- Closes the underside of a small aluminium electronics case and completes its electrical screen.
- Datum: centre of the case's recess, which is 78.4 x 58.4 mm with R6.2 corners and 1.3 mm deep. It must not stand out of the recess.
- Four tapped M2 holes at (±35, ±23.5) mm.
- Screws: M2 countersunk, 90°, head Ø3.5 x 0.85 mm.
- Rubber feet, Ø8 mm, are stuck flat over the screws, so no head may stand proud.
- The inner rim touches bare metal on the case all round.
- Load: a box of about 85 g on its feet, plus handling.
- Finish to match grey anodised aluminium.
- 50,000 a year; hard tooling is welcome if it pays.

It is a flat plate with four holes, 50,000 times a year, so a progressive die pierces, countersinks and blanks it. 5052-H32 sheet stamps cleanly and anodises to match the case; the inner rim is masked to keep the earth contact.

At 1.2 mm the plate lies 0.1 mm below the recess's edge. The outline is 78.1 x 58.1 mm, which leaves 0.15 mm a side.

The holes are Ø2.4 mm with Ø3.8 mm countersinks. These sink the heads by 0.05 mm, so the feet lie flat, and leave a 0.5 mm straight land under each cone instead of a knife edge. About 2.8 mm of metal remains between each hole and the plate's edge, more than twice the thickness, so the edge doesn't bulge in the die.

The part in FreeCAD (millimetres):

```python
"""Cover."""

import FreeCAD as App
import Part
from FreeCAD import Vector

LENGTH = 80
WIDTH = 60
CORNER = 7
LIP = 0.8
POSTS = [(x, y) for x in (-35, 35) for y in (-23.5, 23.5)]  # cover screws
SCREW_HOLE = 2.4
COVER_T, COVER_PLAY, COUNTERSINK = 1.2, 0.15, 3.8

inset = LIP + COVER_PLAY
length = LENGTH - 2 * inset
width = WIDTH - 2 * inset

cover = Part.makeBox(length, width, COVER_T, Vector(-length / 2, -width / 2, 0))
upright = [e for e in cover.Edges if e.BoundBox.ZLength > COVER_T / 2]
cover = cover.makeFillet(CORNER - inset, upright)

for x, y in POSTS:
    hole = Part.makeCylinder(SCREW_HOLE / 2, COVER_T + 2, Vector(x, y, -1))
    # 90 degree countersink, open at the bottom face
    sink = Part.makeCone(COUNTERSINK / 2, 0, COUNTERSINK / 2, Vector(x, y, 0))
    cover = cover.cut(hole).cut(sink)

result = cover
Part.show(result)
```
